Over a knuckle that bends to 90°, this connection joins a pivot on the back of the hand to the first block on the finger. With the pivot as datum and y along the finger, the pivot has a 3 mm neck, 2 mm long, under a 4.4 mm head; the block's pocket is 8.2 mm wide and 2 mm high, lies between y 29 and 31, and opens toward the pivot through a mouth 3.2 mm wide. The knuckle's axis runs 11 mm below, so the connection must lengthen by 17 mm with a pull of no more than 3 N, within 20 mm of width, next to sweaty skin. Yearly need: 200.

A plain strip between pivot and block would have to stretch by more than half its length, far too stiff for 3 N. Open hexagons lengthen mostly by bending their walls.

Two cells stand point to point, each 17 mm wide and 11 mm long with 1.2 mm walls. Measured along the walls' middle, each can open by about 11 mm before it is straight, so the pair has 22 mm for the 17 needed. The pull at 17 mm is estimated at 0.8 N and is to be tested.

The pivot end is a 7 mm eye with a 3 mm hole, which stretches over the 4.4 mm head. The block end is a head 8 mm wide on a 3 mm neck, held behind the pocket's mouth. Cell openings and concave corners have 0.4 mm radii against tearing.

All of it is one flat outline, so it is laser cut from 2 mm silicone sheet of 70 Shore A, which needs no mould.

The part in CadQuery (millimetres):

```python
"""Knuckle link."""

import cadquery as cq

FIT = 0.2  # play between printed pieces
SHEET = 2
NECK_W = 3
HEAD_W = 8
HEAD_L = 2
NOTCH_R = 0.4
STUD_D = 3
EYE_D = 7
CELL_WALL = 1.2
KNUCKLE_L, KNUCKLE_CELLS = 31, (11, 22)
KNUCKLE_CELL = (17, 11, 5)


def chain(start, end, cells, cell, wall=CELL_WALL, eyes=(), heads=()):
    """An elastic link along y: open hexagons point to point, ending in eyes for studs or heads for blocks. No inside corner is sharp."""
    width, length, side = cell
    outline = [(0, -length / 2), (width / 2, -side / 2), (width / 2, side / 2), (0, length / 2), (-width / 2, side / 2), (-width / 2, -side / 2)]
    hexagon = cq.Workplane("XY").polyline(outline).close().extrude(SHEET)
    opening = (
        cq.Workplane("XY")
        .polyline(outline).close()
        .offset2D(-wall, "intersection")
        .extrude(SHEET)
        .edges("|Z").fillet(NOTCH_R)
    )

    link = cq.Workplane("XY").center(0, (start + end) / 2).rect(NECK_W, abs(end - start)).extrude(SHEET)
    for y in eyes:
        link = link.union(cq.Workplane("XY").center(0, y).circle(EYE_D / 2).extrude(SHEET))
    for y in heads:
        link = link.union(cq.Workplane("XY").center(0, y).rect(HEAD_W, HEAD_L - FIT / 2).extrude(SHEET))
    for y in cells:
        link = link.union(hexagon.translate((0, y, 0)))

    # the inside corners all lie along the sides of the neck
    link = (
        link.edges("|Z")
        .filter(lambda e: abs(abs(e.Center().x) - NECK_W / 2) < 1e-3)
        .fillet(NOTCH_R)
    )

    for y in cells:
        link = link.cut(opening.translate((0, y, 0)))
    for y in eyes:
        link = link.cut(cq.Workplane("XY").center(0, y).circle(STUD_D / 2).extrude(SHEET))
    return link


HEAD_Y = HEAD_L / 2 + FIT / 4

result = chain(0, KNUCKLE_L - HEAD_Y, KNUCKLE_CELLS, KNUCKLE_CELL, eyes=[0], heads=[KNUCKLE_L - HEAD_Y])
```
